A thin-walled wiring box has no edge wide enough to seal on. It needs a flat seat round its mouth for gasket and lid.

From the box's middle, in mm:

- box walls: 92 x 112 outside, 1.9 thick
- gasket: a band between 100 x 120 and 112 x 132, its corners drawn inward round the screws
- four threaded standoffs for the lid at (+-51.5, +-61.5), pressed into 7.1 holes
- the lid's skirt is 120.2 x 140.2 inside and must pass over the seat
- terminals and wires are reached through the mouth, so keep it as open as the box
- IP66 against water jets, so no leak between seat and walls
- salt air
- 300 a year

I cut one flat frame from 1.9 mm 316L by laser. A single piece has no joints under the gasket, and its thickness matches the walls it is welded to.

The outside is 119 x 139 mm, which leaves 0.6 mm to the lid's skirt on each side. The opening is 88.2 x 108.2 mm, exactly the inside of the box, so the seat takes nothing from the access. It also puts the joint where a torch can run a continuous seam all round the inside, away from the sealing face.

The band is 15.4 mm wide. The gasket's outer edge stays 3.5 mm inside the frame's edge. The four 7.1 mm holes are centred 5.5 mm outside the box walls, so the screws never enter the wiring space. Outer and inner corners have 3 mm radii, and tumbling takes off the burr before welding. Welding heat can warp a thin frame, so the face should be checked for flatness.

The part in CadQuery (millimetres):

```python
"""Rim."""

import cadquery as cq

THICK = 1.9
BOX_L = 92
BOX_W = 112
RIM_L, RIM_W, RIM_R = 119, 139, 3
LID_SCREWS = [(sx * 51.5, sy * 61.5) for sx in (-1, 1) for sy in (-1, 1)]
STANDOFF_D = 7.1

opening = (
    cq.Workplane("XY")
    .rect(BOX_L - 2 * THICK, BOX_W - 2 * THICK)
    .extrude(THICK)
    .edges("|Z")
    .fillet(RIM_R)
)

rim = (
    cq.Workplane("XY")
    .rect(RIM_L, RIM_W)
    .extrude(THICK)
    .edges("|Z")
    .fillet(RIM_R)
    .cut(opening)
)

standoffs = (
    cq.Workplane("XY")
    .pushPoints(LID_SCREWS)
    .circle(STANDOFF_D / 2)
    .extrude(THICK)
)

result = rim.cut(standoffs)
```
